- Hood over a vacuum pump's working parts; holds 0.4 l of oil and the exhaust gas at 0.5 bar. 4,000 a year.
- Datum: shaft axis at the joint; x right, y up, z outward.
- Joint: flat stand, x ±55, y -49 to 76. Its O-ring groove, 3 mm wide, runs along x = ±50.7, an arch with its crown at y = 72.7, and a keel ±35.2 wide down to y = -45.7. M5 screws at (±46.5, 67.5) and (±46.5, -40.5).
- Inside: parts out to z = 95, from x = -43 to 34 and y = -32 to 47; also two screw heads on 9 mm rings at (±41, 40), out to z = 6.
- Oil marks at y = 10 and 37, read from the front through 70 x 20 x 3 mm glass on a 2.4 mm cord. Its 38 x 81 mm frame, with its middle at y = 15, has six M3 screws, 26.6 apart across and 32.3 apart in height.
- M10 x 1 drain plug; M14 x 1.5 filler plug, 20 mm head.
- Oil to 80 °C; it must shed heat.

A deep, finned hood at this volume is a job for die casting, in A380. Everything follows the pull along z: the room narrows from ±47.5 mm at the mouth to ±44 mm at the nose, and the fins run the same way. Gaps at 7 mm pitch leave about 3.5 mm of wall at their floors.

At 0.5 bar the flat side, 80 mm high, sees roughly 0.45 × 0.05 × 80²/3.5² = 12 MPa, well within the alloy.

The casing is 116 mm long, which clears the parts inside and leaves depth for bosses behind the glass screws. The joint face and the front pads are milled. The glass cord lies in a groove 1.55 mm deep around a 59 x 10 mm slot, which shows both marks with room beyond them.

The drain sits in the keel, with its lower edge near the floor. The filler is on the roof near the nose, on a thickened pad that gives its thread length.

The part in FreeCAD (millimetres):

```python
"""Oil casing."""

import math
import FreeCAD as App
import Part
from FreeCAD import Vector

POINT = math.tan(math.radians(31))  # depth of a 118 degree drill point for each mm of radius


def pairs(*places):
    return [(side * x, y) for x, y in places for side in (-1, 1)]


HALF, TOP, BOTTOM = 55, 76, -49  # outline of stand and casing, from the shaft
CORNERS = pairs((46.5, 67.5), (46.5, -40.5))  # casing screws
CASING_L = 116
SKIN = 0.5
RIM_T, NOSE, CASING_WALL = 8, CASING_L - 0.5, 4
NOSE_HALF, NOSE_BOTTOM, FIN_PITCH, FIN_MIDDLE = 50, -47.5, 7, 13
KEEL_GAPS, KEEL_RIB = pairs(*[(8.5 + k * FIN_PITCH, 0) for k in range(4)]), 2.5
SIGHT = (-26.5, 15)
SIGHT_SCREWS = pairs((13.3, -32.3), (13.3, 0), (13.3, 32.3))
FRAME_W = 38
FRAME_H = 81
FRAME_R = 7
PEEP = (59, 10)
GLASS_RING = (65, 15.5)
GLASS_GROOVE = 3
GLASS_GROOVE_DEPTH = 1.55
DRAIN = (0, -37.5)
FILLER_Z = 99.5
FILLER_SEAT = 70.4
FILLER_D = 20
FILLER_THREAD = 14
SUNK = 5
SIGHT_HOLES = [(SIGHT[0] + x, SIGHT[1] + y) for x, y in SIGHT_SCREWS]


def outline(pieces):
    """Closed wire through points and three-point arcs, with straight lines between them."""
    edges = []
    for piece, following in zip(pieces, pieces[1:] + pieces[:1]):
        if len(piece) == 3:
            edges.append(Part.Arc(*piece).toShape())
        if (following[0] - piece[-1]).Length > 1e-6:
            edges.append(Part.LineSegment(piece[-1], following[0]).toShape())
    return Part.Wire(edges)


def rounded(corners, z):
    """Points and arcs of a closed polygon with corners (x, y, radius)."""
    points = [Vector(x, y, z) for x, y, r in corners]
    pieces = []
    for i, (x, y, r) in enumerate(corners):
        corner = points[i]
        if r == 0:
            pieces.append([corner])
            continue
        u = (points[i - 1] - corner).normalize()
        v = (points[(i + 1) % len(points)] - corner).normalize()
        inward = (u + v).normalize()
        angle = u.getAngle(v) / 2
        reach = r / math.tan(angle)
        pieces.append([corner + u * reach, corner + inward * (r / math.sin(angle) - r), corner + v * reach])
    return pieces


def rectangle(x, y, wide, high, r, z):
    w, h = wide / 2, high / 2
    return outline(rounded([(x - w, y - h, r), (x + w, y - h, r), (x + w, y + h, r), (x - w, y + h, r)], z))


def casing_section(z, half, low, crown, roof_r, keel_half, keel, notch, corner=0):
    """Arched roof, flat sides, and a keel between two notches."""
    pieces = rounded([
        (-keel_half, keel, corner), (keel_half, keel, corner), (keel_half, low, notch), (half, low, corner),
        (half, crown, 0), (-half, crown, 0), (-half, low, corner), (-keel_half, low, notch),
    ], z)
    # shoulders, where the sides meet the roof
    rise = math.sqrt((roof_r - corner)**2 - (half - corner)**2)
    centre = Vector(half - corner, crown - roof_r + rise, z)
    right = [centre]
    if corner:
        turn = math.atan2(rise, half - corner)
        right = [centre + Vector(math.cos(a), math.sin(a), 0) * corner for a in (0, turn / 2, turn)]
    left = [Vector(-p.x, p.y, p.z) for p in reversed(right)]
    pieces[4:6] = [right, [right[-1], Vector(0, crown, z), left[0]], left]
    return outline(pieces)


def fin_gap(root, nose):
    """A round-bottomed gap between two fins, open toward +x: (floor, width at the floor) at each end."""
    sections = []
    for z, (floor, wide) in ((3.5, root), (CASING_L + 2, nose)):
        sections.append(outline(rounded([
            (floor + 7, wide / 2 + 1.6, 0), (floor, wide / 2, 0.5 * wide),
            (floor, -wide / 2, 0.5 * wide), (floor + 7, -wide / 2 - 1.6, 0),
        ], z)))
    return Part.makeLoft(sections, True, True)


def slot(length, width, depth):
    """Upright slot for the sight glass, sunk into the nose."""
    x, y = SIGHT
    r = width / 2
    s = length / 2 - r
    wire = outline([
        [Vector(x + r, y + s, CASING_L), Vector(x, y + s + r, CASING_L), Vector(x - r, y + s, CASING_L)],
        [Vector(x - r, y - s, CASING_L), Vector(x, y - s - r, CASING_L), Vector(x + r, y - s, CASING_L)],
    ])
    return Part.Face(wire).extrude(Vector(0, 0, -depth))


def tapped_hole(d, depth, pitch):
    """Thread and core drill, down from the origin."""
    core, drilled = (d - pitch) / 2, depth + 3 * pitch
    profile = Part.makePolygon([
        Vector(0, 0, 0), Vector(d / 2, 0, 0), Vector(d / 2, 0, -depth), Vector(core, 0, -depth),
        Vector(core, 0, -drilled), Vector(0, 0, -drilled - core * POINT), Vector(0, 0, 0),
    ])
    return Part.Face(profile).revolve(Vector(0, 0, 0), Vector(0, 0, 1), 360)


def fillet_top(shape, z, r):
    return shape.makeFillet(r, [e for e in shape.Edges if e.CenterOfMass.z > z - 0.01])


# the drafted planes of sides, top and bottom
sides = Part.makeLoft([
    rectangle(0, (top + bottom) / 2, 2 * half, top - bottom, 0, z)
    for z, half, top, bottom in ((-SKIN, HALF, TOP, BOTTOM), (NOSE, NOSE_HALF, TOP - 2, NOSE_BOTTOM))
], True, True)

# room
mouth = casing_section(0, 47.5, -27, 69.5, 75, 32, -42.5, 9, 4)
room_end = casing_section(NOSE - CASING_WALL, 44, -24.5, 67.3, 64, 30, -40.5, 9, 4)
room = fillet_top(Part.makeLoft([mouth, room_end], True, True), NOSE - CASING_WALL, 1.5)
room = room.fuse(Part.Face(mouth).extrude(Vector(0, 0, -SKIN)))
# bosses for the sight glass screws
grow = 9 * math.tan(math.radians(3))
room = room.cut([Part.makeCone(3.2, 3.2 + grow, 9, Vector(x, y, NOSE - 11.5)) for x, y in SIGHT_HOLES])
# drain boss
grow = 4 * math.tan(math.radians(5))
room = room.cut(Part.makeCone(8, 8 + grow, 4, Vector(DRAIN[0], DRAIN[1], NOSE - 7)))
# filler pad
grow = 25 * math.tan(math.radians(1.5))
room = room.cut(Part.makeLoft([
    rectangle(0, FILLER_SEAT - 3, 22, 6, 2, FILLER_Z - 11),
    rectangle(0, FILLER_SEAT - 3, 22 + 2 * grow, 6 + 2 * grow, 2 + grow, FILLER_Z + 14),
], True, True))

# casting
casing = Part.makeLoft([
    casing_section(RIM_T - 1, 55.5, -31, 75.4, 86, 36.5, -52, 5),
    casing_section(NOSE, 51, -28.5, 71, 76, 35.5, -50, 7),
], True, True)
casing = casing.fuse(Part.makeBox(200, 200, RIM_T + SKIN, Vector(-100, -100, -SKIN)))
casing = fillet_top(casing.common(sides), NOSE, 1.5)

side_gap, keel_gap = fin_gap((51, 2.6), (47.4, 3)), fin_gap((46.5, 2.2), (44.7, 3.5))
gaps = []
for turn in (0, 180):
    turned = side_gap.rotated(Vector(0, 0, 0), Vector(0, 0, 1), turn)
    gaps += [turned.translated(Vector(0, FIN_MIDDLE + k * FIN_PITCH, 0)) for k in range(-5, 6)]
turned = keel_gap.rotated(Vector(0, 0, 0), Vector(0, 0, 1), -90)
gaps += [turned.translated(Vector(x, y, 0)) for x, y in KEEL_GAPS]
casing = casing.cut(gaps)

# rib under the drain plug
rib = Part.makeLoft([
    rectangle(0, bottom, wide, 2 * KEEL_RIB, 1, z)
    for z, wide, bottom in ((-SKIN, 11, BOTTOM), (NOSE, 8, NOSE_BOTTOM))
], True, True)
casing = casing.fuse(rib).removeSplitter()

# pads for sight glass and drain plug
pad_h = CASING_L - NOSE + SKIN
shrink = pad_h * math.tan(math.radians(5))
frame = Part.makeLoft([
    rectangle(SIGHT[0], SIGHT[1], FRAME_W, FRAME_H, FRAME_R, NOSE),
    rectangle(SIGHT[0], SIGHT[1], FRAME_W - 2 * shrink, FRAME_H - 2 * shrink, FRAME_R - shrink, NOSE + pad_h),
], True, True)
drain_pad = Part.makeCone(7.5, 7.5 - shrink, pad_h, Vector(DRAIN[0], DRAIN[1], NOSE))
casing = casing.fuse([frame, drain_pad])

casing = casing.cut([Part.makeCone(4.5, 4.8, SUNK, Vector(x, y, RIM_T - SUNK)) for x, y in CORNERS[1:]])
casing = casing.cut(room)

# joint face and pads are milled
casing = casing.common(Part.makeBox(200, 200, CASING_L, Vector(-100, -100, 0)))

casing = casing.cut(slot(PEEP[0], PEEP[1], CASING_WALL + 1))
groove = slot(GLASS_RING[0] + GLASS_GROOVE, GLASS_RING[1] + GLASS_GROOVE, GLASS_GROOVE_DEPTH).cut(
    slot(GLASS_RING[0] - GLASS_GROOVE, GLASS_RING[1] - GLASS_GROOVE, GLASS_GROOVE_DEPTH))
casing = casing.cut(groove)

holes = [tapped_hole(3, 7, 0.5).translated(Vector(x, y, CASING_L)) for x, y in SIGHT_HOLES]
holes.append(tapped_hole(10, 10, 1).translated(Vector(DRAIN[0], DRAIN[1], CASING_L)))
holes += [Part.makeCylinder(5.5 / 2, RIM_T + 0.5, Vector(x, y, 0)) for x, y in CORNERS]
casing = casing.cut(holes)

filler = Vector(0, FILLER_SEAT, FILLER_Z)
casing = casing.cut(Part.makeCylinder(FILLER_D / 2 + 0.5, 5, filler, Vector(0, 1, 0)))
filler_hole = tapped_hole(FILLER_THREAD, 10, 1.5).rotated(Vector(0, 0, 0), Vector(1, 0, 0), -90)
casing = casing.cut(filler_hole.translated(filler))

result = casing
Part.show(result)
```
